Dust must stay off the bearing of a 5.96 mm ground rod, which slides 5 mm at 250 mm/s in an air cylinder. Only a 4 N spring pulls the rod back, so the wiper may drag with no more than about 1 N at room temperature. Measured from the cap's front face, its seat is 8 mm in diameter from 1.9 to 3.0 mm deep. A 7.5 mm opening lies in front, and a bush closes the seat from behind after the wiper has been pushed in. The rod's spanner flats end 1.4 mm in front of the face when the rod is in. The parts see -20 to +80 °C, and no air pressure; 10,000 are needed each year.

I mould it in TPU, which wears well as a thin edge. The heel is 8.15 mm across, a light press in the 8 mm seat, and has a 30° lead for entering. It is 0.9 mm long in a 1.1 mm seat, which leaves it room to bulge once the bush is in.

From the heel a cone reaches forward through the opening. It is 7.4 mm at the root, so it passes the 7.5 mm hole, and 6.6 mm at the tip. The whole wiper is 2 mm long, which puts the edge 0.8 mm behind the face, sheltered and always on the round part of the rod.

The bore narrows from 6.6 mm at the heel to 5.8 mm at the edge. Only that edge touches the rod, with 0.16 mm of grip on the diameter. I estimate a pressing force of 0.8 N, so the drag is well below 1 N; cold samples must confirm it.

The part in build123d (millimetres):

```python
"""Rod wiper. z = 0 is the back of its heel, where a mandrel pushes it in."""

import math
from build123d import *

LEAD = 0.2  # a side, where a seal or a close fit goes on
LEAD_ANGLE = 30
OPENING_DEPTH = 1.9
WIPER_SEAT_D = 8  # open to the rear, until the bush shuts it
WIPER_TIP_DEPTH = 0.8
WIPER_TIP_D = 6.6
WIPER_LIP_BORE = 5.8  # free; it grips the rod with about 0.8 N in all
WIPER_HEEL = 0.9  # shorter than its seat, so that it has room to bulge
WIPER_HEEL_BORE = 6.6
WIPER_ROOT_D = 7.4
WIPER_GRIP = 0.15  # on the diameter, in its seat
WIPER_D = WIPER_SEAT_D + WIPER_GRIP
WIPER_LENGTH = OPENING_DEPTH + WIPER_HEEL - WIPER_TIP_DEPTH


def half_section(*corners):
    """The half section of a round piece, from corners given as (diameter, z)."""
    with BuildSketch(Plane.XZ) as section:
        with BuildLine():
            Polyline(*[(d / 2, z) for d, z in corners], close=True)
        make_face()
    return section.sketch


def lead_length(step):
    """How long a lead-in is that narrows by step a side."""
    return step / math.tan(math.radians(LEAD_ANGLE))


outline = half_section(
    (WIPER_HEEL_BORE, 0), (WIPER_D, 0), (WIPER_D, WIPER_HEEL - lead_length(LEAD)), (WIPER_D - 2 * LEAD, WIPER_HEEL), (WIPER_ROOT_D, WIPER_HEEL),
    (WIPER_TIP_D, WIPER_LENGTH), (WIPER_LIP_BORE, WIPER_LENGTH))
with BuildPart() as wiper:
    revolve(outline, Axis.Z)

result = wiper.part
```
